- Function: the middle piece of a robot's wrist joint. The hand tilts on it about two crossing axes.
- Datum: the point where the axes cross; x and y along the axes, z along the forearm.
- Forearm side: a post from above ends in an eye 12 mm wide along x and 15 mm along y, with an 8 mm pin along x. Above the eye its neck is 11 mm along y. It swings ±45° about x.
- Hand side: a yoke with cheeks from y ±21.1 to ±27.5 and a 6 mm pin along y in each. It swings ±30° about y. Its pocket is 24 mm wide along x, with the floor at z −12.
- The pins turn in post and yoke, and must stay fast in this piece.
- Load: 57 N m peak about z, from the forearm's twist drive.
- 1,400 a year, indoors, dry.

The twist torque has to pass through a very small frame, so I look at its thin sides first. The block is 20 × 42 × 12 mm with a window of 12.2 × 31 mm, which leaves two rails 3.9 mm thick. The yoke's cheeks push the end pins sideways, 48.6 mm apart. With the hand tilted 45° about x, that lever shrinks to 34.4 mm about the forearm's axis, so the push is 57 N m / 34.4 mm = 1.66 kN, half of it on each rail. Over 15.5 mm that is 12.9 N m. Up to half of it can fall beside the 8 mm pin, where the hole leaves 3.9 × 4 mm: about 630 MPa. The pin also pulls along the rail there, with (1.66 kN × 24.3 mm − 12.9 N m) / 16.1 mm = 1.7 kN, which adds 110 MPa. At 740 MPa high-strength aluminium would yield, and so would soft 42CrMo4; common quenched and tempered bar, which yields at about 750 MPa, would have next to no reserve. So it is 42CrMo4 quenched and tempered to 36–40 HRC, which yields at about 1000 MPa, milled from flat bar.

The window's length comes from the swing: at 45° the neck reaches 13.8 mm from the middle at the cross's top face, and the window ends at 15.5. Its width leaves 0.1 mm at each side of the eye.

Holes are 0.02 mm under pin size, so the pins are pressed in here and turn in post and yoke. Rounded outer corners of 4 mm and 2 mm in the window finish it.

The part in CadQuery (millimetres):

```python
"""Wrist cross."""

import cadquery as cq

PRESS = 0.02  # off a hole that a pin is pressed into
END_PLAY = 0.1  # at each side of an eye on its pin
POST_HALF = 6
WRIST_PIN, YOKE_PIN = 8, 6
GIMBAL, GIMBAL_WINDOW = (10, 21, 6), 15.5  # half sizes of the wrist cross

x, y, z = GIMBAL
window = (
    cq.Workplane("XY")
    .box(2 * (POST_HALF + END_PLAY), 2 * GIMBAL_WINDOW, 2 * z)
    .edges("|Z")
    .fillet(2)
)
cross = (
    cq.Workplane("XY")
    .box(2 * x, 2 * y, 2 * z)
    .edges("|Z")
    .fillet(4)
    .cut(window)
    .cut(cq.Workplane("YZ").circle((WRIST_PIN - PRESS) / 2).extrude(x, both=True))
    .cut(cq.Workplane("XZ").circle((YOKE_PIN - PRESS) / 2).extrude(y, both=True))
)

result = cross
```
